A palletizing robot's forearm turns about its own length and carries the wrist. Distances run along it from the elbow. Two taper roller bearings of 110 mm bore and 25 mm width begin at 166 and 278 mm. A hardened seal sleeve of 118 mm bore sits from 304 to 325 mm. A gear wheel, centred on the 110 mm diameter, is screwed to the end face at 162 mm by eight M8 on a 90 mm circle. The wrist's face, 230 x 204 mm, meets the part at 965 mm with four M12 threads at 128 x 172 mm and two 8 mm dowel holes on its centreline, 176 mm apart along the 204 mm. A shaft carrier of 110 mm bore sits there too, with four M6 on 130 mm, and a 42 mm shaft runs through the middle. The front bearing sees 850 N m of bending at rest and 2.5 times that in acceleration; the peak torque is 711 N m. Mass counts, and 100 are made a year.

I cast tube and wrist flange in one piece of A356 in sand. A drawn tube would need a joint just where the wrist's load enters.

The body tapers from 138 to 124 mm outside with a wall of about 6 mm, since the bending falls toward the wrist. The journal at the front bearing is 110 mm outside and 88 inside. Its section modulus is 77,000 mm³, so 850 N m gives 11 MPa, and 2.5 times that 28 MPa, which is low for this alloy.

Both bearing seats are one 110 mm journal, turned in one setting with the seat of the seal sleeve. Aluminium is too soft for a seal lip, hence the separate sleeve, pressed on with 0.06 mm.

The front flange is 24 mm thick and drilled for the M12 screws. Their 18 mm heads bear on its back, which is sand-cast. On the raw skin a head would rest on a few high spots, and the screw would lose preload as they flatten. So each of the four holes has a spot face there, 20 mm across and 1 mm deep, which leaves 23 mm under the head. It is cut by a back spot-facing tool through the 13.5 mm hole, since the tube leaves a spindle no room behind the flange. Two reamed 8 mm holes hold dowels that locate the wrist. A 110 mm spigot, 12 mm long, centres the shaft carrier.

The model, in CadQuery:

```python
"""Forearm tube."""

import math
import cadquery as cq

PITCH = {6: 1, 8: 1.25}
CLEAR = {12: 13.5}  # ISO 273
LEAD_IN, STOCK = 0.5, 3  # chamfer on seats and spigots; machining stock on castings
SLIP = 0.04
PRESS = 0.03
NOSE_END = 322
TUBE_BACK, TUBE_FLANGE, TUBE_D, TUBE_JOURNAL, TUBE_WALL, TUBE_FLARE = 162, 965, (138, 124), 110, 6, 158
TUBE_BEARINGS, TUBE_BORES = (166, 278), (70, 84)
NECK_W = 230
NECK_H = 204
NECK_R = 46


def spun(profile):
    """A round piece, through (diameter, z)."""
    points = [(d / 2, z) for d, z in profile]
    return cq.Workplane("XZ").polyline(points).close().revolve(360, (0, 0, 0), (0, 1, 0))


def tapped(places, d, depth):
    """Blind tapped holes, upward or (depth < 0) downward, with the core drilled two pitches deeper."""
    core_depth = depth + math.copysign(2 * PITCH[d], depth)
    thread = places.circle(d / 2).extrude(depth)
    core = places.circle((d - PITCH[d]) / 2).extrude(core_depth)
    return thread.union(core)


SLEEVE_BORE = 118
FLANGE_T, SPIGOT = 24, 12
SPOT_D, SPOT_DEPTH = 20, 1  # under the heads of the wrist's screws, through the cast skin
TUBE_END = TUBE_FLANGE + SPIGOT
TUBE_TURNED = [(TUBE_JOURNAL - 1, TUBE_BACK), (TUBE_JOURNAL, TUBE_BACK + LEAD_IN), (TUBE_JOURNAL, TUBE_BEARINGS[1] + 25), (SLEEVE_BORE - 1, TUBE_BEARINGS[1] + 25),
               (SLEEVE_BORE + 2 * PRESS, TUBE_BEARINGS[1] + 26), (SLEEVE_BORE + 2 * PRESS, NOSE_END + 3), (TUBE_FLARE + 2, NOSE_END + 3)]
TUBE_FACED = [(TUBE_JOURNAL - 1, TUBE_END), (TUBE_JOURNAL - SLIP, TUBE_END - LEAD_IN), (TUBE_JOURNAL - SLIP, TUBE_FLANGE), (280, TUBE_FLANGE)]


def forearm_tube_casting():
    rear, front, back = *TUBE_D, TUBE_FLANGE - FLANGE_T
    body = spun([(0, TUBE_BACK - STOCK), (116, TUBE_BACK - STOCK), (116, 296), (rear, 304), (rear, NOSE_END - 4), (TUBE_FLARE, NOSE_END), (TUBE_FLARE, 331), (rear, 356),
                 (front, back - 22), (170, back + 1), (116, back + 1), (116, TUBE_END + STOCK), (0, TUBE_END + STOCK)])
    for z, r in ((331, 2), (356, 60), (back - 22, 40)):
        body = body.edges(cq.selectors.NearestToPointSelector((0, 0, z))).fillet(r)

    flange = (
        cq.Workplane("XY", origin=(0, 0, TUBE_FLANGE + STOCK))
        .placeSketch(cq.Sketch().rect(NECK_W, NECK_H).vertices().fillet(NECK_R))
        .extrude(-(FLANGE_T + STOCK), taper=1.5)
        .faces("<Z").edges().fillet(6)
    )
    bore = spun([(0, 150), (TUBE_BORES[0], 150), (TUBE_BORES[0], 190), (88, 204), (88, 310), (rear - 2 * TUBE_WALL - 1, 350), (front - 2 * TUBE_WALL, back - 16),
                 (TUBE_BORES[1], back + 14), (TUBE_BORES[1], 990), (0, 990)])
    return body.union(flange).cut(bore)


back_face = cq.Workplane("XY", origin=(0, 0, TUBE_BACK))
flange_face = cq.Workplane("XY", origin=(0, 0, TUBE_FLANGE))
flange_back = cq.Workplane("XY", origin=(0, 0, TUBE_FLANGE - FLANGE_T))

wheel_screws = tapped(back_face.polarArray(90 / 2, 0, 360, 8), 8, 18)
carrier_screws = tapped(flange_face.polarArray(130 / 2, 45, 360, 4), 6, -12)
neck_dowels = flange_face.pushPoints([(0, -88), (0, 88)]).circle(8 / 2).extrude(-FLANGE_T)
neck_screws = flange_face.rarray(128, 172, 2, 2).circle(CLEAR[12] / 2).extrude(-FLANGE_T)
neck_spots = flange_back.rarray(128, 172, 2, 2).circle(SPOT_D / 2).extrude(SPOT_DEPTH)

result = (
    forearm_tube_casting()
    .cut(spun([(0, TUBE_BACK)] + TUBE_TURNED + [(TUBE_FLARE + 2, 150), (0, 150)]))
    .cut(spun([(0, TUBE_END)] + TUBE_FACED + [(280, 990), (0, 990)]))
    .cut(wheel_screws)
    .cut(carrier_screws)
    .cut(neck_dowels)
    .cut(neck_screws)
    .cut(neck_spots)
)
```
